Background: a lifting arm turns on a steel spindle that is bolted to the top of a column. This part joins the two.

Requirements
1. Below: welded to a pipe of 127 mm outside and 113 mm inside diameter.
2. Above: the spindle's round flange, 183.9 mm in diameter and 20 mm thick, held by six M12 x 35 screws on a 160 mm circle, the first at 30 degrees.
3. The spindle must be centred by its flange's rim, not by the screws.
4. A 9 mm cable, an 8 mm hose and an earth wire pass through the middle. The spindle's own bore is 44 mm.
5. The arm puts a tilting moment of 3.2 kN m on the joint, from every direction in turn.
6. Made 150 times a year, for a workshop with coolant mist.

The spindle's rim needs a true seat, so this is a turned part: a slug of S355, 210 mm across and 32 mm thick. A recess of 184 mm, 15 mm deep, takes the flange with 0.1 mm of play and leaves a 13 mm wall round it. The weld to the pipe can draw a finished recess by more than that play, so the program builds it 182 mm across and 14 mm deep for turning; the last 1 mm on its side and floor is bored away after welding.

That leaves a 17 mm floor for the six M12 threads. A 35 mm screw passes 20 mm of flange and has 15 mm of thread. The hardest-pulled screw sees 2 x 3200 / (6 x 0.08) = 13.3 kN. It pulls 16.5 mm outside the pipe, which bends the floor with 219 N m. Over a sixth of the pipe's circumference, 66 mm, that is about 70 MPa.

The threads end 10 mm clear of the pipe's outside, so there is room for the weld. The 78 mm bore passes cable and hose easily, and its edges are chamfered.

CAD program (CadQuery, mm):

```python
"""Column flange."""

import cadquery as cq

FLANGE_D = 210
COLUMN_FLANGE_T = 32
SPINDLE_FLANGE_D = 184
SPINDLE_SUNK = 15
STOCK = 1  # left on the recess's side and floor until the flange is welded to the pipe
FLANGE_BORE = 78

top, floor = COLUMN_FLANGE_T, COLUMN_FLANGE_T - SPINDLE_SUNK + STOCK
recess = SPINDLE_FLANGE_D - 2 * STOCK

flange = (
    cq.Workplane("XY")
    .circle(FLANGE_D / 2)
    .circle(FLANGE_BORE / 2)
    .extrude(top)
    .copyWorkplane(cq.Workplane("XY", origin=(0, 0, top)))
    .circle(recess / 2)
    .cutBlind(floor - top)
)

# outer edges and the bore's lower edge
flange = flange.faces("<Z").edges().chamfer(1)
flange = flange.faces(">Z").edges(cq.selectors.RadiusNthSelector(1)).chamfer(1)

# the recess's mouth and the bore's upper edge
flange = flange.faces(">Z").edges(cq.selectors.RadiusNthSelector(0)).chamfer(1 + STOCK)
flange = flange.edges(cq.selectors.RadiusNthSelector(0)).edges(">Z").chamfer(1 + STOCK)

# flange screws
flange = (
    flange.copyWorkplane(cq.Workplane("XY"))
    .polarArray(160 / 2, 30, 360, 6)
    .circle(12 / 2)
    .cutBlind(floor)
)

result = flange
```
